Design the plate that closes the inner side of a humanoid robot's right thigh, where three servos are longer than the thigh is wide and stick out through it. From the hip axis, x forward and y up, it holds a 37 × 7 mm bearing at the origin, lets a 54 mm square servo through at (15.6, −110.9) that shifts 2 mm along y, is screwed to a web by M4 at (−3.5, −172) and (36.5, −172), and steadies two 54 mm square knee servos at (0, −300) and (11.4, −241.1), which stand square to their common line; all three servos have their long edges chamfered 2 mm; a front sheet is screwed to its edge, at x = 50 above and 34.5 mm ahead of the knee servos' line below, and folds round under the knee, 34.5 mm below the lower servo's centre. Its M3 screws sit at y = −98 and −160 above, 42 mm above and 6 mm below that centre along the servos' line, and under the knee 6 mm behind the line. The bearing takes about 500 N across its axis, the hall is dry, and two robots are built a year.

The servos are fastened elsewhere, so this plate only has to carry a bearing, close the thigh and keep the two knee servos from tilting. I cut it from 6 mm 6061-T6 plate, all from the inside face in one clamping, and add the edge threads in a jig.

The bearing seat is 4.5 mm deep, with a 32 mm hole behind it that leaves a lip as a stop.

The window for the moving servo is 54.4 × 56.4 mm: 2 mm longer than wide, for its travel. The two knee windows are 54.1 mm square, so each case has only 0.1 mm of play and the plate steadies its far end. The corners of the knee windows have a 2 mm radius, because 3 mm corners would bite 0.1 mm into the cases' chamfers, and the plate wouldn't go over the servos. A bar of 5.9 mm remains between the knee windows, and rims of about 7.5 mm around them, narrowing to about 6.7 mm at the upper front corner, where the plate's edge bends.

M3 threads in the front and lower edges are 5.5 mm deep, which stops them short of the windows. Three pockets, cut down to a 2 mm floor, take weight out where nothing is fastened.

CAD program (FreeCAD, mm):

```python
"""Right thigh inner plate. Drawn as the left one, x forward and y down the thigh from the hip axis; mirrored at the end, which turns y up."""

import math
import FreeCAD as App
import Part
from FreeCAD import Vector

LINK = 300                      # thigh and shank
PLATE = 6
LEAD = 0.5                      # lead-in chamfer of seats and pilots
BEARING_PRESS = 0.01
CLEAR = {3: 3.4, 4: 4.5, 5: 5.5}
CORNER = 5                      # inside corners of pockets
POCKET_FLOOR = 2
B6805_OUTSIDE = 37
LEG_SERVO_WIDTH = 54
HALF = LEG_SERVO_WIDTH / 2
LEG_END, LEG_FRONT, LEG_BACK, LEG_SHOULDER = 35, 50, -17, 70
SEAT_DEPTH, SEAT_LIP = 4.5, 2.5
WINDOW_PLAY = 0.4
BELT_PITCH = 8
BELT_TEETH = 52
PULLEY_TEETH = 24
BELT_CENTRES = (BELT_TEETH - PULLEY_TEETH) * BELT_PITCH / 2
BELT_TILT, BELT_TAKE_UP = 8, 2
GEAR_MODULE = 1.5
GEAR_TEETH = 40
GEAR_CENTRES = GEAR_MODULE * GEAR_TEETH
KNEE_TILT, KNEE_HALF, KNEE_END, KNEE_NOSE, THIGH_BOW = 11, 34.5, 34.5, 4, 150
NEST_PLAY = 0.1                 # the knee servos' cases sit in the outer plate, and pass the inner one as closely
WEB_AT = 172
WEB_MIDDLE, WEB_SCREWS = (LEG_FRONT + LEG_BACK) / 2, (-20, 20)
THIGH_FRONT_SCREWS = (98, 160)
KNEE_FRONT_SCREWS, KNEE_END_SCREW = (-42, 6), -6      # down the thigh from the knee; forward of it
EDGE_HOLE_DEPTH = 5.5
X = Vector(1, 0, 0)
Z = Vector(0, 0, 1)


def sin(a):
    return math.sin(math.radians(a))


def cos(a):
    return math.cos(math.radians(a))


def turned(spots, angle, about=(0, 0)):
    return [(about[0] + x * cos(angle) - y * sin(angle), about[1] + x * sin(angle) + y * cos(angle)) for x, y in spots]


def tangent(radius, point, way):
    """Where a line from point touches the circle about the origin."""
    angle = math.degrees(math.atan2(point[1], point[0]) + way * math.acos(radius / math.hypot(*point)))
    return radius * cos(angle), radius * sin(angle)


def outline(corners, bulge=None):
    """A flat face from corners (x, y) or (x, y, radius), anticlockwise. With bulge, the last side is an arc through that point."""
    points = [Vector(c[0], c[1], 0) for c in corners]
    bends = []
    for i, corner in enumerate(corners):
        point = points[i]
        if len(corner) > 2:
            radius = corner[2]
            back = (points[i - 1] - point).normalize()
            on = (points[(i + 1) % len(points)] - point).normalize()
            half = back.getAngle(on) / 2
            reach = radius / math.tan(half)
            middle = point + (back + on).normalize() * (radius / math.sin(half) - radius)
            bends.append((point + back * reach, middle, point + on * reach))
        else:
            bends.append((point, None, point))
    edges = []
    for i, (start, middle, end) in enumerate(bends):
        if middle is not None:
            edges.append(Part.Arc(start, middle, end).toShape())
        following = bends[(i + 1) % len(bends)][0]
        if bulge is not None and i == len(bends) - 1:
            edges.append(Part.Arc(end, bulge, following).toShape())
        else:
            edges.append(Part.LineSegment(end, following).toShape())
    return Part.Face(Part.Wire(edges))


def patch(x0, x1, y0, y1, radius=CORNER):
    return outline([(x, y, radius) for x, y in ((x0, y0), (x1, y0), (x1, y1), (x0, y1))])


def holes(spots, d, depth):
    """Holes down from the top of the plate."""
    return [Part.makeCylinder(d / 2, depth, Vector(x, y, PLATE - depth)) for x, y in spots]


def edge_hole(spot, angle):
    """A screw hole into the plate's edge, whose normal is at angle to x."""
    inward = Vector(-cos(angle), -sin(angle), 0)
    return Part.makeCylinder(3 / 2, EDGE_HOLE_DEPTH, Vector(spot[0], spot[1], PLATE / 2), inward)


def seat(d, depth):
    """A finished bore with a lead-in."""
    return holes([(0, 0)], d, depth) + [Part.makeCone(d / 2, d / 2 + LEAD, LEAD, Vector(0, 0, PLATE - LEAD))]


def pockets(shapes, depth):
    return [shape.translated(Z * (PLATE - depth)).extrude(Z * depth) for shape in shapes]


KNEE = (0, LINK)
BELT_SERVO = (BELT_CENTRES * sin(BELT_TILT), BELT_CENTRES * cos(BELT_TILT))
BACK_KINK = (LEG_BACK, (LEG_BACK + LEG_END / cos(BELT_TILT)) * cos(BELT_TILT) / sin(BELT_TILT))
KNEE_SECOND = turned([(0, -GEAR_CENTRES)], KNEE_TILT, KNEE)[0]
BOW_RUN = (LEG_FRONT - KNEE_HALF * cos(KNEE_TILT)) / sin(KNEE_TILT)
BOW = turned([(KNEE_HALF, -BOW_RUN)], KNEE_TILT, KNEE)[0]


def make_left_thigh_inner_plate():
    shoulder = (LEG_FRONT, LEG_SHOULDER)
    nose, heel = turned([(KNEE_HALF, KNEE_END), (-KNEE_HALF, KNEE_END)], KNEE_TILT, KNEE)
    hollow = turned([(-KNEE_HALF, -(LEG_BACK + KNEE_HALF * cos(KNEE_TILT)) / sin(KNEE_TILT))], KNEE_TILT, KNEE)[0]
    plate = outline([tangent(LEG_END, shoulder, -1), (*shoulder, 40),
                     (*BOW, THIGH_BOW), (*nose, KNEE_NOSE), (*heel, CORNER), (*hollow, 100),
                     (*BACK_KINK, 100), tangent(LEG_END, BACK_KINK, 1)],
                    bulge=Vector(0, -LEG_END, 0)).extrude(Z * PLATE)

    cuts = seat(B6805_OUTSIDE - BEARING_PRESS, SEAT_DEPTH)
    cuts += holes([(0, 0)], B6805_OUTSIDE - 2 * SEAT_LIP, PLATE)

    x, y = BELT_SERVO
    across = (LEG_SERVO_WIDTH + WINDOW_PLAY) / 2
    along = (LEG_SERVO_WIDTH + WINDOW_PLAY + BELT_TAKE_UP) / 2
    cuts += pockets([patch(x - across, x + across, y - along, y + along, 3)], PLATE)

    cuts += holes([(WEB_MIDDLE + x, WEB_AT) for x in WEB_SCREWS], CLEAR[4], PLATE)
    cuts += [edge_hole((LEG_FRONT, y), 0) for y in THIGH_FRONT_SCREWS]
    cuts += pockets([outline([(-21, 27, CORNER), (30, 27, CORNER), (41, 75, CORNER), (-16, 75, CORNER)]),
                     patch(LEG_BACK + 6, LEG_FRONT - 9, 145, WEB_AT - 8)], PLATE - POCKET_FLOOR)

    for spot, angle in [((KNEE_HALF, s), 0) for s in KNEE_FRONT_SCREWS] + [((KNEE_END_SCREW, KNEE_END), 90)]:
        cuts.append(edge_hole(turned([spot], KNEE_TILT, KNEE)[0], angle + KNEE_TILT))

    half = HALF + NEST_PLAY / 2
    nests = [patch(-half, half, -half, half, 2).rotated(Vector(0, 0, 0), Z, KNEE_TILT).translated(Vector(servo[0], servo[1], 0))
             for servo in (KNEE, KNEE_SECOND)]      # 3 mm corners would bite into the cases' 2 mm chamfers
    cuts += pockets(nests, PLATE)
    cuts += pockets([patch(LEG_BACK + 6, LEG_FRONT - 6, WEB_AT + 8, 203)], PLATE - POCKET_FLOOR)

    for tool in cuts:
        plate = plate.cut(tool)
    return plate.removeSplitter()


part = make_left_thigh_inner_plate()

result = part.mirror(Vector(0, 0, 0), Vector(0, 1, 0))
Part.show(result)
```
